- A pair of these couples a breaker's output lever to the crank of the pole beside it, one link on each side.
- The two 10 mm pins are 83 mm apart at the same height. Both swing on 60 mm arms through 36°, and up to 5° further past the closed position, so the pair stays level.
- Datum: the middle plane between the links. Lever and crank reach 11.5 mm to each side of it; the crank's brackets begin at 22.5 mm.
- The pins' ends stand up to 3.5 mm proud of the links.
- The pair pulls to close and pushes to open. The most is about 400 N, as the contacts meet: 1,660 N of spring force × 14.3 mm / 59.7 mm.
- 10,000 operations with shock, greased, −40 to +40 °C.
- Make 1,200 a year.

With both pins level and swinging in step, the link is a straight strip with two holes. It is laser-cut from 5 mm S355, and the holes are reamed in a jig at 83 mm, because that distance sets this pole's crank against the lever.

The ends are rounded to 9.5 mm, which leaves 4.5 mm of steel round each hole. Each link carries 200 N. Beside the hole that is 200 / (9 × 5) = 4.4 MPa, and on the pin 200 / (10 × 5) = 4 MPa. Strength is no issue, then; the low pressure on the pins matters more, as the holes have to last 10,000 strokes.

The thickness also suits the space. With 0.5 mm to run beside the lever, the links reach from 12 to 17 mm, and the pins' ends to 20.5 mm, 2 mm short of the brackets.

The model, in build123d:

```python
"""Crank link. Drives the first pole, which stands too near the output lever to share a rigid bar with it.

Drawn flat from z = 0, with one pin's hole at the origin; in place its faces lie 12 and 17 mm from the middle plane between the links.
"""

import math
from build123d import *

def polar(radius, angle, centre=(0, 0)):
    return (centre[0] + radius * math.cos(math.radians(angle)), centre[1] + radius * math.sin(math.radians(angle)))


def bearing(start, end):
    return math.degrees(math.atan2(end[1] - start[1], end[0] - start[0]))


def aside(offset, radius):
    return math.degrees(math.asin(offset / radius))


BOX_L = 900
PITCH = 340
POLE_X = (-PITCH, 0, PITCH)
PIVOT_Z = 135
PIN_D = 10
SWING, OVERSHOOT = 36, 5  # from closed to open, and from closed to the stop past it
BAR_ARM = 60
BAR_ANGLE = (SWING - OVERSHOOT) / 2 - 90
LINK_R = 9.5
LINK_T = 5
BAR_PIN = polar(BAR_ARM, BAR_ANGLE)
BAR_Z = PIVOT_Z + BAR_PIN[1]
OUTPUT_AXIS = (-257, PIVOT_Z)


def facing_up(wire):
    face = Face(wire)
    return face if face.normal_at().Z > 0 else -face


def web(*discs):
    """The outline of a belt round discs (centre, radius), listed anticlockwise."""
    pairs = list(zip(discs, discs[1:] + discs[:1]))
    normals = [bearing(a[0], b[0]) - 90 + aside(a[1] - b[1], math.dist(a[0], b[0])) for a, b in pairs]
    edges = []
    for k, ((centre, radius), (next_centre, next_radius)) in enumerate(pairs):
        wrap = (normals[k] - normals[k - 1]) % 360
        edges.append(Edge.make_three_point_arc(*(polar(radius, normals[k - 1] + wrap * f, centre) for f in (0, 0.5, 1))))
        edges.append(Edge.make_line(polar(radius, normals[k], centre), polar(next_radius, normals[k], next_centre)))
    return facing_up(Wire(edges))


def arm(hub, end, at):
    return web(((0, 0), hub), (at, end))


def drill(places, diameter, depth=None, plane=Plane.XY):
    """Holes square to a plane, through the piece or as deep as that to either side."""
    with Locations(*[plane.location * Pos(*place) for place in places]):
        Cylinder(diameter / 2, 2 * (depth or BOX_L), mode=Mode.SUBTRACT)


BAR_PINS = [(x + BAR_PIN[0], BAR_Z) for x in (*POLE_X, OUTPUT_AXIS[0])]
CRANK_LINK_PINS = [BAR_PINS[0], BAR_PINS[3]]
length = math.dist(*CRANK_LINK_PINS)
thickness = LINK_T

with BuildPart() as link:
    extrude(arm(LINK_R, LINK_R, (length, 0)), thickness)
    drill([(0, 0), (length, 0)], PIN_D)

result = link.part
```
